- Seals the cover over the motor cables in a robot's wrist.
- Datum: the tilt axis on the wrist's flat joint face; x forward, z up.
- Both faces share one outline: a taut line round circles of radius 110 at (−6, −3), 36 at (28, 88), 124 at (−330, 0), 108 at (−440, 0) and 123.5 at (−328, −1).
- The cover's wall is 6 mm thick at that outline. Its M6 screws pass through round bosses at (50, 104), (72, −62), (−128, ±105), (−335, ±112) and (−505, ±72).
- The cover is fitted with a 2 mm gap to the wrist.
- Cables loop in the space inside the wall and must not be pinched.
- Dust and splashes, no oil or pressure. The cover is opened for service.
- 1,000 a year.

There is no pressure to hold, only dust and splashes, so soft closed-cell foam is enough. It is 3 mm thick and is squeezed to the 2 mm gap. That third of its thickness takes up the unevenness of two large faces without heavy screw force. No metal stops the cover at 2 mm, and fully tightened screws would crush the foam. So they are turned in evenly until the gap is 2 mm all round, and removable thread locker keeps them there.

The ring follows the outer outline and is 10 mm wide. It covers the 6 mm wall with 4 mm to spare inside, so it still seals if it is laid slightly off, and the middle stays open for the cables.

At each of the eight screws the ring grows into a 28 mm round pad with a 6.6 mm hole. The pads seal round the screws, and the screws hold the limp ring in place while the cover goes on. Where a pad would pass the outline, it is trimmed flush. The whole shape is flat, so one steel-rule die cuts it in a single stroke.

CAD program (CadQuery, mm):

```python
"""Wrist gasket. Under the rim and the screw bosses of the cable cover.
Drawn lying flat: y here is the brief's z, and z runs through the thickness, from the cover to the wrist."""

import math
import cadquery as cq

GASKET = 3
CLEARANCE = {3: 3.4, 4: 4.5, 5: 5.5, 6: 6.6, 8: 9, 10: 11, 12: 13.5, 16: 17.5}


def polar(r, angle, at=(0, 0)):
    return at[0] + r * math.cos(math.radians(angle)), at[1] + r * math.sin(math.radians(angle))


def mirrored(points):
    return [*points, *[(u, -v) for u, v in points if v]]


def belt(circles, inset=0):
    """The taut outline round circles (u, v, r), which are listed anticlockwise."""
    pairs = list(zip(circles, circles[1:] + circles[:1]))
    leave = [math.degrees(math.atan2(b[1] - a[1], b[0] - a[0]) - math.acos((a[2] - b[2]) / math.dist(a[:2], b[:2]))) for a, b in pairs]
    outline = cq.Workplane("XY")
    for k, a in enumerate(circles):
        wrap = (leave[k] - leave[k - 1]) % 360
        start, middle, end = [polar(a[2] - inset, leave[k] - wrap * f, a) for f in (1, 0.5, 0)]
        outline = outline.lineTo(*start) if k else outline.moveTo(*start)
        outline = outline.threePointArc(middle, end)
    return outline.close()


CABLE_SIDE = [(-6, -3, 110), (28, 88, 36), (-330, 0, 124), (-440, 0, 108), (-328, -1, 123.5)]
CABLE_COVER_SCREWS = [(50, 104), (72, -62), *mirrored([(-128, 105), (-335, 112), (-505, 72)])]
COVER_WALL = 6

# The opening inside the rim leaves the screw bosses standing
bosses = cq.Workplane("XY").pushPoints(CABLE_COVER_SCREWS).circle(14).extrude(GASKET)
opening = belt(CABLE_SIDE, COVER_WALL + 4).extrude(GASKET).cut(bosses)

result = (
    belt(CABLE_SIDE)
    .extrude(GASKET)
    .cut(opening)
    .pushPoints(CABLE_COVER_SCREWS)
    .circle(CLEARANCE[6] / 2)
    .cutThruAll()
)
```
